- A loose safety block: it keeps a raised scissor lift from coming down while someone works beneath it.
- It goes into a slot in a steel plate 4.76 thick. The slot is 50 long and 7.55 wide. Datum: the slot's front end, at the plate's top.
- The lift's roller shaft, 25.4 in diameter, runs 33.3 above the plate. Raised, its centre is 26 ahead of the datum; as the lift sinks it moves rearward.
- Push of the shaft: 1.2 kN with the lift empty, 3.6 kN if someone leaves 150 kg on it.
- Free lane: 9 and 11 to the sides of the slot's middle, and 85 rearward from the datum.
- Set and removed by hand, without tools; stored on an M6 stud.
- 200 a year, for damp air.

The shaft pushes rearward 33 above the plate, so it tries to tip the block over as well as slide it. One flat shape answers both. A toe hooks 12 forward under the plate, the heel fills the slot to 49 of its 50, and a foot reaches back along the plate to 80. The shaft meets an upright edge 55 high.

With 3.6 kN the toe pulls up with about 1.5 kN. At its root, 10 deep and 6.35 thick, that gives about 110 MPa, well within mild steel.

The thickness leaves 0.6 on each side in the slot. The toe has 0.7 of play under the plate, so the wedge tilts in and drops home.

A 22 mm finger hole makes it easy to handle, and a 6.6 hole hangs it on its stud. It is laser cut, its edges are tumbled, and zinc protects it where paint would be knocked off.

The model, in OpenSCAD:

```openscad
// Service wedge, drawn lying on its side: from the datum, x runs rearward and y up.
// Its toe hooks under the slotted plate (the rim), its heel fills the slot and its foot
// stands on the plate; the roller shaft comes to rest on its upright edge.

$fn = 96;

rim_t = 4.76;
wedge_slot = 50;
wedge_t = 6.35;
wedge_hanger = [46, 14];  // place of the hole for the M6 stud that the wedge is stored on
wedge_hanger_hole = 6.6;  // its diameter

toe = 12;
under = rim_t + 0.7;
heel = wedge_slot - 1;
foot = 80;
height = 55;

module profile() {
    difference() {
        polygon([
            [-toe, -under - 2],
            [-toe, -under - 10],
            [6, -under - 10],
            [heel - 2, -8],
            [heel, -5],
            [heel, 0],
            [foot, 0],
            [foot, 8],
            [18, height],
            [0, height],
            [0, -under],
            [4 - toe, -under]
        ]);
        translate([22, 20]) circle(r = 11);  // finger hole
        translate(wedge_hanger) circle(d = wedge_hanger_hole);
    }
}

linear_extrude(height = wedge_t) profile();
```
